- Holds a 52 kg battery down in a driverless vehicle and stops it from sliding sideways.
- Battery: 430 x 430 x 180 mm, standing on a flat tray. Datum: the tray's top, under the battery's centre.
- Two threaded M8 studs lie below the tray at x = ±240, on the battery's centre line.
- Recesses with lifting bars begin 115 mm from that centre line on the battery's top and must stay free.
- A rubber pad lies between the battery and this part, 4 thick and squeezed to 3.
- A deck cover comes down to 15 mm above the battery.
- Side push: 100 N at half height in a hard stop. The tray's rims hold the other direction.
- 60 a year; the battery is lifted out for service.

Height rules this part: 15 mm above the battery has to hold pad, strap and some air. Flat steel 4 mm thick on the 3 mm pad takes 7 and leaves 8.

The strap is a hat shape in S235, laser-cut 60 wide and bent four times on a 4 mm inside radius. Its legs stand 2 mm off the battery's sides, so it drops over easily yet catches the battery if it slides. A leg pushed with 100 N at 90 mm height sees 9 N m, about 56 MPa.

The inside height is 183 mm, so tightening the feet down to the tray squeezes the pad by its 1 mm next to the legs. That sets the grip without a torque setting. Between the legs the pad slackens: about 0.4 N per mm of length bows the 4 mm top up by 1 mm in the middle, and rubber squeezed by a quarter pushes harder than that. The battery is thus held near its two sides, and the bow takes about 1 of the 8 mm left under the cover. Each foot has one 9 mm hole at 240 mm from the middle, and two screws free the battery. At 60 wide the strap stays 85 mm away from the lifting recesses.

CAD program (build123d, mm):

```python
"""Battery strap."""

from build123d import *

STUD_X = (55, 535)
TRAY_T = 4
BATTERY = (430, 430, 180)
STRAP_W = 60
STRAP_PAD = 3
FREE = {3: 3.4, 4: 4.5, 5: 5.5, 6: 6.6, 8: 9, 10: 11, 12: 13.5}


def mirrored(half):
    """An outline that is symmetric about x = 0, from its right half."""
    return [*half, *((-x, y) for x, y in reversed(half))]


def near(sketch, *points):
    return [sketch.vertices().sort_by_distance(p)[0] for p in points]


def bent(points, t, r, plane):
    """Section of sheet of thickness t along a middle line, with bends of inside radius r."""
    line = [Vector(p) for p in points]
    normals = [(b - a).normalized().rotate(Axis.Z, 90) for a, b in zip(line, line[1:])]
    mitres = [normals[0], *((a + b) / (1 + a.dot(b)) for a, b in zip(normals, normals[1:])), normals[-1]]
    left, right = ([p + m * side * t / 2 for p, m in zip(line, mitres)] for side in (1, -1))
    with BuildSketch(plane) as section:
        Polygon(*left, *reversed(right), align=None)
        for k in range(1, len(line) - 1):
            inner, outer = (left, right) if normals[k - 1].cross(normals[k]).Z > 0 else (right, left)
            fillet(near(section, inner[k]), r)
            fillet(near(section, outer[k]), r + t)
    return section.sketch


STUD_SPAN = STUD_X[1] - STUD_X[0]

x, low, high = BATTERY[0] / 2 + TRAY_T, TRAY_T / 2, BATTERY[2] + STRAP_PAD + TRAY_T / 2
with BuildPart() as strap:
    extrude(bent(mirrored([(STUD_SPAN / 2 + 15, low), (x, low), (x, high)]), TRAY_T, TRAY_T, Plane.XZ), STRAP_W / 2, both=True)
    with GridLocations(STUD_SPAN, 0, 2, 1):
        Hole(FREE[8] / 2)

result = strap.part
```
